A small servo's motor drives its gear train through this pinion. Heights are measured down from the end of the motor shaft.

- Shaft 1.0 mm, with eight fine ridges 1.1 mm across from 0.2 to 1.15 mm.
- Meshes at 6.15 mm centres with a 34-tooth wheel: module 0.3, 20°, profile shift -0.5, teeth thinned by 0.04 mm for backlash, face from 0.2 to 1.0 mm. Ratio 34:7.
- The wheel is lowered into mesh from the shaft-end side.
- Fitted to the motor first, the pinion must then pass through a 4.02 mm hole. A fixed roof lies 0.15 mm beyond the shaft end; the motor's own boss begins at 1.2 mm.
- 1.4 mN m at stall, 13,100 rpm, greased.
- 100,000 a year.

Seven teeth of module 0.3 leave a root diameter of 1.65 mm. Round a 1.0 mm bore that is a wall of only 0.33 mm, which has to hold a press fit on a ridged shaft for good. A plastic ring that thin would creep and slip, so the pinion is brass: turned and drilled from bar, then hobbed on its bore.

The profile is shifted out by 0.5 to thicken the tooth roots, which matches the wheel's -0.5. The tips measure 2.93 mm and pass the 4.02 mm hole.

The pinion is 1.15 mm long and spans the wheel's 0.8 mm face. The bore has a 0.15 mm chamfer where the shaft enters. The teeth are chamfered by 0.3 mm at the other end, where the wheel comes on; that trims their tips over the last 0.1 mm of the wheel's face.

The part in build123d (millimetres):

```python
"""Motor pinion, drawn upside down: z = 0 is the end of the motor shaft, and z grows toward the motor. The shaft enters at the top; the teeth are chamfered at the other end, where the first wheel comes on."""

import math
from collections import namedtuple
from build123d import *

LEAD_IN = 0.3
SMALL_LEAD_IN = 0.15
Teeth = namedtuple("Teeth", "module count shift tip_d root_d thinning")
PRESSURE_ANGLE = 20
MOTOR_PINION = Teeth(0.3, 7, 0.5, 2.93, 1.65, 0)
PINION_H = 1.15
PINION_BORE = 1


def level(z):
    return Plane.XY.offset(z)


def polar(r, angle):
    return (r * math.cos(angle), r * math.sin(angle))


def toothed(z, teeth, index=0):
    """Involute outline with round roots; one tooth points index pitches past +y."""
    alpha = math.radians(PRESSURE_ANGLE)
    pitch_r = teeth.module * teeth.count / 2
    base_r, tip_r, root_r = pitch_r * math.cos(alpha), teeth.tip_d / 2, teeth.root_d / 2
    start_r = max(base_r, root_r + teeth.module / 2)
    thickness = teeth.module * (math.pi / 2 + 2 * teeth.shift * math.tan(alpha)) - teeth.thinning

    def half_angle(r):
        roll = math.acos(base_r / r)
        return thickness / (2 * pitch_r) + math.tan(alpha) - alpha - math.tan(roll) + roll

    radii = [start_r + (tip_r - start_r) * (k / 4) ** 1.5 for k in range(5)]
    step = 2 * math.pi / teeth.count
    with BuildSketch(level(z)) as outline:
        with BuildLine():
            for k in range(teeth.count):
                middle = math.pi / 2 + (k + index) * step
                rising = [polar(r, middle - half_angle(r)) for r in radii]
                falling = [polar(r, middle + half_angle(r)) for r in reversed(radii)]
                Spline(rising)
                ThreePointArc(rising[-1], polar(tip_r, middle), falling[0])
                Spline(falling)
                ThreePointArc(falling[-1], polar(root_r, middle + step / 2), polar(start_r, middle + step - half_angle(start_r)))
        make_face()
    return outline.sketch


def rims(part, z, d, y=0, x=0):
    """The round edges of diameter d about (x, y) at height z."""
    return [e for e in part.edges().filter_by(GeomType.CIRCLE)
            if abs(e.radius - d / 2) < 0.06 and (e.arc_center - Vector(x, y, z)).length < 0.01]


tip_r = MOTOR_PINION.tip_d / 2
with BuildPart() as pinion:
    extrude(toothed(0, MOTOR_PINION), PINION_H)
    with BuildSketch(Plane.XZ):
        Polygon((tip_r - LEAD_IN, 0), (tip_r + LEAD_IN, 0), (tip_r + LEAD_IN, 2 * LEAD_IN), align=None)
    revolve(axis=Axis.Z, mode=Mode.SUBTRACT)
    Hole(PINION_BORE / 2)
    chamfer(rims(pinion, PINION_H, PINION_BORE), SMALL_LEAD_IN)

result = pinion.part
```
